A short flexible leader goes between a pool cleaner and the owner's hose, so that the first bend falls in a piece that is cheap to replace.

The cleaner's end is a rigid spigot. From the leader's mouth inward it tapers from 38.6 to 37.9 mm over 39 mm, with a groove 0.4 mm deep centred 37 mm in. A lead-in narrows its last 3 mm to 36.4 mm, so that it ends 42 mm in. Its diameter holds within 0.14 mm either way. The owner's hose has a 38 mm female cuff with gripping rings 9, 13 and 17 mm from its mouth and a tighter one at 37 mm, made for that same spigot.

Both connections are pushed together by hand, without clamps. They must hold 60 N when the cleaner is lifted by its hose, and draw no air at 0.3 bar of suction. A 15 mm ball must pass through. The leader lies in chlorinated water and sun, and bends all day as the cleaner wanders. Plan for 20,000 a year.

It is a thin tube with undercuts inside and out, which a core could hardly leave. Blow moulding forms it in one piece, and LDPE is soft enough to bend all day and to stretch over the spigot. It needs a UV stabiliser, for plain LDPE turns brittle in the sun. The wall is 1 mm and the whole leader 118 mm long.

The female cuff has four grooves pressed in from outside, which stand inside as rings. Three of them stretch by 0.3 mm in radius over the spigot and grip; the fourth drops into its groove. A stretch of 0.1 mm would be too small: the rings' diameters vary by 0.3 mm either way and the spigot's by 0.14 mm, so the loosest three would stand 0.24 mm clear in diameter and could draw air. The 0.3 mm leaves 0.08 mm at the loosest; the push by hand is to be tried at the tightest, 0.52 mm.

Six corrugations, 4.6 mm apart and 2.4 mm deep, make the flexible part. The far end copies the spigot, 42 mm long with the same taper and groove. Because this end gives under the next cuff where a rigid spigot would not, a bead of 0.2 mm stands behind the groove to hold the last ring. Its grip at 60 N, and the tube's stiffness at 0.3 bar, are to be tested.

The model, in build123d:

```python
"""Hose."""

import math
from build123d import *

SHOULDER = [(448.2, 20.5, 29.5, 0.35), (450.6, 24.8, 29, 0.15), (455, 26.8, 28.1, 0.02), (461, 27, 27, 0)]
SHOULDER_X = SHOULDER[-1][0]
BORE_DRAFT = 0.52
SPIGOT_R, SPIGOT_END = 19.3, 531                                  # the cleaner's spigot: 38.6 at the leader's mouth to 37.9 where its lead-in begins, for a 38 mm (1 1/2 inch) pool hose cuff
SPIGOT_CATCH, SPIGOT_FLANK, SPIGOT_LEAD = 0.4, 25, (3, 0.75)      # a groove takes the cuff's last ring
SPIGOT_GROOVE = (0.9, 0.6)    # its floor, before and behind the ring's middle
NUT_SKIN = [(SHOULDER_X, 25.2), (474, 23.6), (488, 22)]
HOSE_R, HOSE_WALL, HOSE_GAP = 21.5, 1, 1
HOSE_GRIP = 0.3               # the cuff's rings stretch by this over the spigot, so that the loosest still grip
CUFF_L, CUFF_GROOVES, GROOVE_W = 44, (9, 13, 17, 37), (1.8, 0.6)
RIPPLE_PITCH, RIPPLE_DEPTH, RIPPLES = 4.6, 2.4, 6
MALE_BEAD, MALE_FLANK = 0.2, 35                                   # the male cuff is the spigot's shape, with a bead behind its groove because it gives too
HOSE_X = NUT_SKIN[-1][0] + HOSE_GAP
SPIGOT_GROOVE_X = HOSE_X + CUFF_GROOVES[-1]
MALE_CUFF_L = SPIGOT_END - HOSE_X
HOSE_L = CUFF_L + RIPPLES * RIPPLE_PITCH + 4 + MALE_CUFF_L


def slope(degrees):
    return math.tan(math.radians(degrees))


def spigot_r(x):
    return SPIGOT_R - (x - HOSE_X) * slope(BORE_DRAFT)


def male_cuff(start):
    """Its outside as (x, radius): the next section's last ring rides over the bead and drops into the groove.."""
    ring, lead = SPIGOT_GROOVE_X, SPIGOT_END - SPIGOT_LEAD[0]
    floor, bead = spigot_r(ring) - SPIGOT_CATCH, spigot_r(ring) + MALE_BEAD
    ramp = ring - SPIGOT_GROOVE[0] - SPIGOT_CATCH / slope(SPIGOT_FLANK)
    crest = ring + SPIGOT_GROOVE[1] + (bead - floor) / slope(MALE_FLANK)
    points = [(HOSE_X, SPIGOT_R), (ramp, spigot_r(ramp)), (ring - SPIGOT_GROOVE[0], floor), (ring + SPIGOT_GROOVE[1], floor),
              (crest, bead), (lead, bead), (SPIGOT_END, spigot_r(lead) - SPIGOT_LEAD[1])]
    return [(start + x - HOSE_X, r) for x, r in points]


def hose_skin(past):
    """The outside as (x, radius): a female cuff whose grooves grip the spigot, corrugations, and a male cuff."""
    def groove(x, root, widths):
        return [(x - widths[0] / 2, HOSE_R), (x - widths[1] / 2, root), (x + widths[1] / 2, root), (x + widths[0] / 2, HOSE_R)]

    points = [(-past, HOSE_R)]
    for x in CUFF_GROOVES:
        points += groove(x, spigot_r(HOSE_X + x) + HOSE_WALL - (SPIGOT_CATCH if x == CUFF_GROOVES[-1] else HOSE_GRIP), GROOVE_W)
    for i in range(RIPPLES):
        points += groove(CUFF_L + i * RIPPLE_PITCH, HOSE_R - RIPPLE_DEPTH, (2, 0.8))
    male = HOSE_L - MALE_CUFF_L
    points += [(male - 2, HOSE_R), *male_cuff(male)]
    return points + [(HOSE_L + past, points[-1][1])]


def hose_section(past, floor=0):
    """Half of the hose as if it were solid, with its corrugations rounded."""
    skin = hose_skin(past)
    with BuildSketch() as section:
        Polygon((skin[0][0], floor), (skin[-1][0], floor), *skin[::-1], align=None)
        fillet([v for v in section.vertices() if CUFF_L - 2 < v.X < HOSE_L - 1 and v.Y > HOSE_R - 0.01], HOSE_WALL + 0.1)
    return section.sketch


section = hose_section(5, -5)
with BuildPart() as part:
    with BuildSketch():
        add(section)
        add(offset(section, -HOSE_WALL, mode=Mode.PRIVATE), mode=Mode.SUBTRACT)
        Rectangle(HOSE_L, 2 * HOSE_R, align=(Align.MIN, Align.MIN), mode=Mode.INTERSECT)
    revolve(axis=Axis.X)

result = part.part
```
